A 10 mm steel deck needs stiffening across 575 mm bays so that a foot of 37 kN on 100 × 100 mm can stand anywhere; the stiffeners are 144 to 155 mm apart, and 1,200 are needed a year. Each starts at a rolled channel 200 deep, 75 wide and 11 thick, whose back is the datum and whose tapered flanges point into the bay, and ends at the flat back of the next beam, 575 mm on. Some bays hold lead-acid batteries, whose light charging gas must not be trapped under the deck.

Plate and stiffener work together as a T. With 144 mm of deck, an upright flat of 10 × 80 mm has a modulus of about 21.5 cm³. Alone, and with free ends, it would see 226 MPa under the foot. Its welded ends and its neighbours relieve it, so S235 with a yield of 235 serves.

One end reaches into the channel, and is clipped by 12 mm at the root. The rib can then be welded to the beam's web as well as to the flange. The flange is 11 mm thick midway and tapers by 1 in 10, but the rib's edge under it slopes by only 1 in 20. The play therefore grows from 1.1 mm beside the clip to 3.7 mm at the flange tip, and the leg of the fillet weld there must grow by the gap.

Four half-round scallops of 22 mm radius, 100 mm apart, open 30 cm² along the top edge, so gas can drift sideways right under the deck. They lie close to the T's neutral axis and hardly change its modulus.

At this number a plain laser-cut flat, the same for every bay, keeps handling simple.

The part in build123d (millimetres):

```python
"""Deck rib."""

from build123d import *

PLATE = 10
CROSS_SECTION = (200, 75, 11)  # rolled channels have tapered flanges and root fillets
FLANGE_TAPER = 0.1  # what reaches into a channel is cut to clear it
BAY = 575
SNIPE = 12
FIT_UP = 0.5
DECK_RIB = 80
SCALLOP, SCALLOP_PITCH, SCALLOPS = 22, 100, 4  # 30 cm2 in a rib's top edge, for the charging gas


def tongue(deep, flange, wall):
    """What fills a channel whose back is on Y and whose top is on X; it narrows toward the web, as the flanges thicken."""
    inset, taper = wall + FIT_UP, FLANGE_TAPER * (flange - wall) / 2
    with BuildSketch() as outline:
        Polygon((flange, -inset), (wall, -inset - taper), (wall, inset + taper - deep), (flange, inset - deep), align=None)
        chamfer(outline.vertices().group_by(Axis.X)[0], SNIPE)
    return outline.sketch


length = BAY
tongues = 1
scalloped = True

flange = CROSS_SECTION[1]
start, end = flange * (tongues > 0), length - flange * (tongues > 1)
with BuildPart() as rib:
    with BuildSketch():
        if tongues:
            add(tongue(*CROSS_SECTION))
            Rectangle(length, DECK_RIB, align=(Align.MIN, Align.MAX), mode=Mode.INTERSECT)
        if tongues > 1:
            mirror(about=Plane.YZ.offset(length / 2))
        with Locations(((start + end) / 2, 0)):
            Rectangle(end - start, DECK_RIB, align=(Align.CENTER, Align.MAX))
            if scalloped:
                with GridLocations(SCALLOP_PITCH, 0, SCALLOPS, 1):
                    Circle(SCALLOP, mode=Mode.SUBTRACT)
    extrude(amount=PLATE)

result = rib.part
```
